Each bumper of a 195 kg tracked vehicle stands off from the hull on two of these. Take as datum the front of a steel foot plate on the hull, at the height of the underside of the bumper's blade. The blade is 4 mm thick and starts 112 mm ahead of the datum; its underside is flat to 158 mm, where a lip bends down. Someone leaning on the blade's end puts 470 N downward on one arm, 135 mm out. Driven against a wall, the vehicle pushes with 1,900 N, which may all come on one arm at the blade's height. The foot plate's screws are 38 mm to one side. Yearly need: 800, for outdoor use.

The load is mostly downward bending, so I stand a rectangular tube on edge: 20 mm wide, 40 mm high, with a 2 mm wall, in S235. With its rounded corners, its modulus is 2,090 mm³. Leaning gives 470 N x 135 mm = 63 N m, or 30 MPa. The wall push adds up differently: 1,900 N acts 22 mm above the tube's middle, which makes 20 MPa of bending and 8.8 MPa of compression. Both are low, which leaves something for knocks.

At 154 mm long, the arm supports the blade for 42 mm and ends 4 mm before the lip's bend, so the weld stays on flat metal. The narrow width keeps it well clear of the screws beside it. Two square saw cuts finish the piece; there are no holes, and the front end stays open so that water can leave.

The model, in FreeCAD:

```python
"""Bumper arm.

The origin is the middle of its rear end, 20 mm below the brief's datum; the arm runs forward along -y, and z is up.
"""

import FreeCAD as App
import Part
from FreeCAD import Vector

HULL_Y = 470
ARM_W = 20
ARM_H = 40
ARM_WALL = 2
ARM_Y1 = 628
FOOT_T = 4
ARM_Y0 = HULL_Y + FOOT_T
ARM_L = ARM_Y1 - ARM_Y0


def rounded_bar(w, h, length, radius):
    bar = Part.makeBox(w, length, h, Vector(-w / 2, -length, -h / 2))
    long_edges = [e for e in bar.Edges if e.BoundBox.YLength > length / 2]
    return bar.makeFillet(radius, long_edges)


def tube(w, h, wall, length):
    outer = rounded_bar(w, h, length, 1.5 * wall)
    inner = rounded_bar(w - 2 * wall, h - 2 * wall, length, 0.5 * wall)
    return outer.cut(inner)


arm = tube(ARM_W, ARM_H, ARM_WALL, ARM_L)

result = arm
Part.show(result)
```
